- Encloses a holding brake and forms the mounting flange of a 28 mm square motor.
- Datum: front face, which meets the motor's drive cap. The cap has a spigot 24.97 mm across and 2.5 mm long, and four M2.5 screws on a 23 mm square reach 9.1 mm in.
- Brake magnet: 24.97 mm across, 22.5 mm long, with its back at 36 mm. It has three M2 threads in the back, evenly spaced on an 8.3 mm radius, one of them opposite the lead.
- Shaft bearing 695, 13 × 4 mm, from 36 to 40 mm; it takes the belt's pull, allow 55 N. The shaft carries a 7 mm spacer behind it.
- Rear flange at 42 mm to NEMA 11: pilot 22 × 1.5 mm, four M2.5 on a 23 mm square, screws entering 5.5 mm. Nothing may stand beyond the pilot.
- A 3 mm lead leaves one side at 16 mm. It is already attached when the brake goes in from the front.
- Brake torque 71 N mm. 5,000 a year.

Brake and bearing must share the motor's axis, so I bore both seats in one chucking, from square 6063-T6 profile that already has the outside form.

The 25 mm bore runs 36 mm deep. It takes the magnet and, at its mouth, the drive cap's spigot, which lines up the two halves of the motor. The wall is 1.5 mm at the flats; the screws sit in the corners, where there is more metal. The 13 mm bearing seat follows, then a 9.6 mm hole round the spacer.

The front corners are tapped 10 mm deep and the rear ones 6.5 mm. The pilot is turned to 21.97 mm. Three countersunk M2 holes open in its face, so the screws that hold the magnet don't stand out of it.

Since the lead comes attached, its hole is a slot open at the front, 3 mm wide and rounded at 16 mm. The lead slides in with the brake.

The model, in OpenSCAD:

```openscad
// Brake housing.

$fn = 96;
eps = 0.01;

SLIP = 0.03;
BREAK = 0.3;
PITCH = 0.45;  // M2.5
CLEAR = 2.2;  // M2
B695_OUTER = 13;
B695_WIDE = 4;
FRAME = 28;
FRAME_R = 1.5;
MOTOR_SQUARE = 23;
PILOT_D = 22;
PILOT_L = 1.5;
HOUSING_L = 42;
CAP_BORE = 9.6;
BRAKE_ROOM_L = 36;
TIE_TAP = [2.5, 10, 11.5];  // d, deep, drilled
FLANGE_TAP = [2.5, 6.5, 8];
BRAKE_D = 25;
YOKE_L = 22.5;
YOKE_NOTCH_DEEP = 5;
YOKE_SCREW_R = 8.3;
SINK_D = 4.5;
BRAKE_LEAD_D = 3;  // leaves through the +X wall
BRAKE_SLOT_L = BRAKE_ROOM_L - YOKE_L + YOKE_NOTCH_DEEP / 2;
end = HOUSING_L + PILOT_L;

// The places at the corners of a square about Z.
module at_square(pitch) {
    for (x = [-1, 1], y = [-1, 1])
        translate([x * pitch / 2, y * pitch / 2, 0]) children();
}

// Evenly spaced places on a circle.
module at_circle(r, count, first = 0) {
    for (k = [0 : count - 1])
        rotate([0, 0, first + k * 360 / count]) translate([r, 0, 0]) children();
}

module drilled(d, deep) {
    translate([0, 0, -deep]) cylinder(d = d, h = deep + eps);
}

module tapped(tap) {
    drilled(tap[0], tap[1]);
    drilled(tap[0] - PITCH, tap[2]);
}

module countersunk(d, sink_d, deep) {
    translate([0, 0, -deep - eps]) cylinder(d = d, h = deep + 2 * eps);
    translate([0, 0, -sink_d / 2])
        cylinder(r1 = 0, r2 = sink_d / 2 + eps, h = sink_d / 2 + eps);
}

module body() {
    linear_extrude(HOUSING_L)
        offset(r = FRAME_R) square(FRAME - 2 * FRAME_R, center = true);

    r = (PILOT_D - SLIP) / 2;
    rotate_extrude()
        polygon([
            [0, HOUSING_L - 1],
            [r, HOUSING_L - 1],
            [r, end - BREAK],
            [r - BREAK, end],
            [0, end]
        ]);
}

// The brake room, the bearing's seat and the cap's bore.
module bores() {
    seat_end = BRAKE_ROOM_L + B695_WIDE;
    rotate_extrude()
        polygon([
            [0, -eps],
            [BRAKE_D / 2 + BREAK + eps, -eps],
            [BRAKE_D / 2, BREAK],
            [BRAKE_D / 2, BRAKE_ROOM_L],
            [B695_OUTER / 2 + BREAK, BRAKE_ROOM_L],
            [B695_OUTER / 2, BRAKE_ROOM_L + BREAK],
            [B695_OUTER / 2, seat_end],
            [CAP_BORE / 2, seat_end],
            [CAP_BORE / 2, end + eps],
            [0, end + eps]
        ]);
}

// The open slot that takes a lead's grommet, in the +X wall, its mouth at z = 0.
module lead_slot(d, long) {
    rotate([90, 0, 90])
        linear_extrude(FRAME / 2 + eps)
            hull() {
                translate([0, long]) circle(d = d);
                translate([-d / 2, -eps]) square([d, eps]);
            }
}

difference() {
    body();
    bores();
    at_square(MOTOR_SQUARE) mirror([0, 0, 1]) tapped(TIE_TAP);
    translate([0, 0, HOUSING_L]) at_square(MOTOR_SQUARE) tapped(FLANGE_TAP);
    translate([0, 0, end])
        at_circle(YOKE_SCREW_R, 3, 60) countersunk(CLEAR, SINK_D, end - BRAKE_ROOM_L);
    lead_slot(BRAKE_LEAD_D, BRAKE_SLOT_L);
}
```
